- Inside a pipe scanner's body, this part holds the motor that turns the head, and sets its pinion to the spindle's gear.
- Datum: the spindle's axis, with x toward the motor.
- Spindle: 25 mm across where it passes through.
- Motor: 39 mm along x, with a 20 mm pilot and four M3 threads on a 13 mm radius at 45°.
- Bulkhead: three M4 pillars on a 47 mm radius at 60, 180 and 300°, and two 5 mm dowels on the same radius at 120 and 240°.
- Encoder's reader: two M3 screws at x −25, y ±8 mm.
- Board tray: four M4 pillars at x 10 and −14, y ±33 mm.
- Tooth force: 58 N at peak. The gears are module 1.
- Room: 115 mm bore, 8 mm along the axis.
- Dry inside; ten a year.

Everything here depends on hole positions. An error of 0.02 mm in the 39 mm centre distance changes the gears' play by 0.015 mm, and the same plate sets the encoder's gap. I mill it from 6061 and make every hole in one set-up. Inside the sealed body it can stay bare.

It is a 114 mm disc, which leaves 0.5 mm to the body's bore all round, so the dowels alone locate it. Their 5 mm holes have lead-ins, since the fitter finds them blind. The pillar screws pass through 4.5 mm holes and only clamp.

The spindle has a 27 mm hole, 1 mm clear at each side. The motor is centred by a 20 mm bore for its pilot, not by its screws.

At 6 mm thick the disc gives the tray's M4 pillars and the reader's M3 screws a full thread right through. The tooth force of 58 N is small for a plate held at five points.

CAD program (CadQuery, mm):

```python
"""Motor plate. Two dowels from the bulkhead set it on the spindle's axis, and with it the gears' mesh and the encoder's gap."""

import math
import cadquery as cq

CLEAR = {3: 3.4, 4: 4.5, 5: 5.5, 6: 6.6, 8: 9.0}
LEAD = 0.5  # lead-in chamfer
CORNER_ANGLES = (45, 135, 225, 315)
MODULE = 1
GEAR_TEETH = 52
PINION_TEETH = 26
MOTOR_R = MODULE * (GEAR_TEETH + PINION_TEETH) / 2
MOTOR_PILOT = 20
MOTOR_SCREW_R = 13
PLATE_D = 114
PLATE_T = 6
PLATE_HOLE = 27
PILLAR_R = 47
PILLAR_ANGLES = (60, 180, 300)
PLATE_DOWEL = 5
PLATE_DOWEL_ANGLES = (120, 240)
READER_R = 25
READER_SCREW_Y = 8
TRAY_SCREWS = [(x, y) for x in (10, -14) for y in (-33, 33)]


def polar(radius, angles):
    return [(radius * math.cos(math.radians(a)), radius * math.sin(math.radians(a))) for a in angles]


MOTOR_SCREWS = [(MOTOR_R + x, y) for x, y in polar(MOTOR_SCREW_R, CORNER_ANGLES)]
READER_SCREWS = [(-READER_R, y) for y in (-READER_SCREW_Y, READER_SCREW_Y)]

result = (
    cq.Workplane("XY")
    .circle(PLATE_D / 2)
    .extrude(PLATE_T)
    .faces(">Z")
    .workplane(origin=(0, 0, PLATE_T))
    .hole(PLATE_HOLE)
    .pushPoints([(MOTOR_R, 0)])
    .hole(MOTOR_PILOT)
    .pushPoints(MOTOR_SCREWS)
    .hole(CLEAR[3])
    .pushPoints(polar(PILLAR_R, PILLAR_ANGLES))
    .hole(CLEAR[4])
    .pushPoints(polar(PILLAR_R, PLATE_DOWEL_ANGLES))
    .cskHole(PLATE_DOWEL, PLATE_DOWEL + 2 * LEAD, 90)
    .pushPoints(TRAY_SCREWS)
    .hole(4)
    .pushPoints(READER_SCREWS)
    .hole(3)
)
```
